A bench dispensing robot stands on a welded frame. This member runs from front to back at both sides, on three levels. Distances are from the middle of its length.

- Between the two lower levels, uprights 38 mm square are welded to it with their axes 327 mm ahead and 327 mm behind. Each needs its full foot supported.
- The rear cover lies flat against the frame 346 mm behind the middle.
- Cross members 38 mm square butt against its inner side. At deck level they are 167 mm ahead, 7 mm behind and 327 mm behind.
- At worst it carries half of the loaded machine, 600 N, midway between the uprights.
- The frame is coated after welding, and liquid must not stay inside.
- 1,800 are needed a year.

Everything here is welded to flat sides, so I take square steel tube, 38.1 mm across, which gives uprights and cross members a full face. It is sawn to 692 mm: 327 plus half an upright is 346 mm each way, which also brings the rear end flush with the cover.

The wall is 1.6 mm. As a beam on two supports 654 mm apart, the rail sees 600 x 654 / 4 = 98 N m. Its section modulus is about 2,600 mm³, so the stress is 38 MPa, a sixth of the yield of S235. A thicker wall would only add mass.

I drill nothing. Both ends stay open, so the tube drains and vents by itself. Without holes or handed features, one piece serves both sides and all three levels.

The part in CadQuery (millimetres):

```python
"""Side rail."""

import cadquery as cq

TUBE = 38.1
TUBE_WALL = 1.6
TUBE_R = 3.5
FRAME_Y = 346


def square_tube(length, plane, size=TUBE):
    bore = size - 2 * TUBE_WALL
    outer = cq.Workplane(plane).rect(size, size).extrude(length / 2, both=True).edges("|Y").fillet(TUBE_R)
    inner = cq.Workplane(plane).rect(bore, bore).extrude(length / 2, both=True).edges("|Y").fillet(TUBE_R - TUBE_WALL)
    return outer.cut(inner)


rail = square_tube(2 * FRAME_Y, "XZ")

result = rail
```
